Six power transistors on a ring-shaped drive board must lose their heat to an aluminium cover above them. Assume 3 W together.

Each transistor is 3.3 mm square, set square to its radius, with its centre at radius 20.4 mm. They stand at 6°, 19° and 31° either side of a centre line. The cover's flat underside is nominally 1.15 mm above their tops, and this distance varies with the stack of parts below. The flat runs from radius 18.5 to 22.7 mm and 36.5° either side of the centre line; beyond it are pockets.

Whatever fills the gap must insulate, because there is live copper beside the transistors, and must not load their solder joints hard. The cover comes off for service and should take the filler with it. One per module, 1,000 modules a year.

The gap varies, so the filler has to be soft. I use ceramic-filled silicone sheet, which insulates, conducts heat and has a tacky face that holds it to the cover. It is 1.5 mm thick and is squeezed by 0.35 mm, or 23 per cent, at the nominal gap. That leaves some give for the stack to come out larger or smaller.

One arc covers all six transistors, which is easier to place than six small squares. It runs from radius 18.5 to 22.5 mm and 36° to each side. That takes in the transistors, which reach from 18.75 to 22.1 mm, and stays on the cover's flat.

The six tops make 65 mm². With a grade of 3 W/m K, the drop across the pad is 3 x 0.00115/(3 x 0.000065) = 18 K, still to be tested. Laser cutting needs no die for this outline.

The part in FreeCAD (millimetres):

```python
"""Thermal pad."""

import math

import FreeCAD as App
import Part
from FreeCAD import Vector

PAD_BORE = 37
PAD_D = 45
PAD_HALF_ANGLE = 36
PAD_T = 1.5


def sector(bore, d, start, end):
    def point(size, angle):
        a = math.radians(angle)
        return Vector(size / 2 * math.cos(a), size / 2 * math.sin(a), 0)

    middle = (start + end) / 2
    inner, outer = (
        Part.Arc(point(size, start), point(size, middle), point(size, end)).toShape()
        for size in (bore, d)
    )
    sides = [
        Part.LineSegment(point(bore, angle), point(d, angle)).toShape()
        for angle in (start, end)
    ]
    return Part.Face(Part.Wire([inner, sides[1], outer, sides[0]]))


pad = sector(PAD_BORE, PAD_D, -PAD_HALF_ANGLE, PAD_HALF_ANGLE).extrude(Vector(0, 0, PAD_T))

result = pad
Part.show(result)
```
